Inside a sonar receive array, this piece closes the amplifier tray, shields it electrically and carries the hydrophones in front against 1 MPa of sea pressure. The tray's rim is 482 x 46 mm outside, with 5 mm corners, round a cavity 32 mm wide. From its centre, the rim has M2.5 threads at x = 0, ±116 and ±232, y = ±19.5, and 3 mm dowels at (203, -19.5) and (-203, 19.5) that locate the hydrophone frame above. Four rows of five solder posts, 0.64 mm square at 2.54 mm pitch along x, pass through at x = -188.5, -72.5, 43.5 and 159.5, y = 10, and need about 3 mm of clearance. Resin must flow from the frame's 4 mm holes at (217.5, 11) and (-217.5, -11) into the tray. Rubber is cast round the assembly afterwards. We build 40 a year.

A flat plate does all of this, so it is laser-cut from 3 mm 6061-T6, with no machining. Over the 32 mm cavity, simply supported, the unbroken plate sees 0.75 × 1.0 × 32² / 3² = 85 MPa. The post slots raise that locally. The alloy yields at about 240 MPa and the resin beneath helps, but a pressure test should confirm it.

The outline is 484 x 48 mm. It overhangs the rim by 1 mm all round, and the cast rubber locks under that lip.

Each row of posts gets one slot, 17 x 7 mm, which keeps the metal about 3 mm from the posts. Five separate holes at 2.54 mm pitch couldn't give that clearance. The dowel holes are 3.2 mm, deliberately loose: the dowels locate the frame, and this plate mustn't fight them. Screw holes are 3 mm, and two 4 mm holes continue the resin's path.

The part in build123d (millimetres):

```python
"""Receiver screen."""

from collections import namedtuple
from build123d import *

RX_L = 500
RX_HOLE_PITCH = 125
HOLE_ROWS = 60
TRAY_INSET = 9
TRAY_W = 46
TRAY_R = 5
TRAY_WALL = 7
SCREEN_T, SCREEN_LIP, SCREEN_HOLE = 3, 1, 3  # 85 MPa at 100 m depth; the lip keys the core into the polyurethane
SCREEN_SCREW_Y = (TRAY_W - TRAY_WALL) / 2
RX_SCREEN_PITCH = 116
FILL_D = 4
FILL_Y = 11
SCREEN_DOWEL_HOLE = 3.2
ELEMENTS = 16
ELEMENT_PITCH = 29
NOTCH_W = 1.6
ELEMENT_L = ELEMENT_PITCH - NOTCH_W
RX_APERTURE = ELEMENTS * ELEMENT_PITCH - NOTCH_W
RX_MARGIN = 4
RX_FOIL_LEG = 2.1
LEAD_Y = 10
LEAD_SLOT = (17, 7)
STRIP_PITCH = 2.54
STRIP_WAYS = 5
PREAMP_L, PREAMP_W, PREAMP_X = 436, 30, 12
PREAMP_SCREWS = [(-202 + 100 * k, 0) for k in range(5)]
RX_MOUNTS = [(RX_HOLE_PITCH * (k - 1.5), s * HOLE_ROWS / 2) for s in (-1, 1) for k in range(4)]
RX_SCREEN_SCREWS = [(RX_SCREEN_PITCH * (k - 2), s * SCREEN_SCREW_Y) for s in (-1, 1) for k in range(5)]
ELEMENT_X = [ELEMENT_PITCH * (k - (ELEMENTS - 1) / 2) for k in range(ELEMENTS)]
RX_LEADS = [(x, LEAD_Y) for x in ELEMENT_X[1::4]]  # one stacker for four elements
STRIP_X = [STRIP_PITCH * (k - (STRIP_WAYS - 1) / 2) for k in range(STRIP_WAYS)]
Module = namedtuple("Module", "length aperture strip_l foil_leg mounts screws dowels fills leads posts elements element_l separators board_x board_size board_screws")
RX = Module(RX_L, RX_APERTURE, RX_APERTURE + 2 * RX_MARGIN, RX_FOIL_LEG, RX_MOUNTS, RX_SCREEN_SCREWS, [(s * 7 * ELEMENT_PITCH, -s * SCREEN_SCREW_Y) for s in (-1, 1)],
            [(s * ELEMENT_X[-1], s * FILL_Y) for s in (-1, 1)], RX_LEADS, STRIP_X, ELEMENT_X, ELEMENT_L, [ELEMENT_PITCH * (k - ELEMENTS / 2) for k in range(ELEMENTS + 1)],
            PREAMP_X, (PREAMP_L, PREAMP_W), PREAMP_SCREWS)


def wall_sketch(length, out=0):
    with BuildSketch() as wall:
        RectangleRounded(length - 2 * TRAY_INSET + 2 * out, TRAY_W + 2 * out, TRAY_R + out)
    return wall.sketch


def lead_slots(leads):
    with BuildSketch() as slots:
        with Locations(*leads):
            SlotOverall(*LEAD_SLOT)
    return slots.sketch


m = RX

with BuildPart() as plate:
    extrude(wall_sketch(m.length, SCREEN_LIP), amount=SCREEN_T)
    for places, d in ((m.screws, SCREEN_HOLE), (m.dowels, SCREEN_DOWEL_HOLE), (m.fills, FILL_D)):
        with Locations(*places):
            Hole(d / 2)
    extrude(lead_slots(m.leads), amount=SCREEN_T, mode=Mode.SUBTRACT)

result = plate.part
```
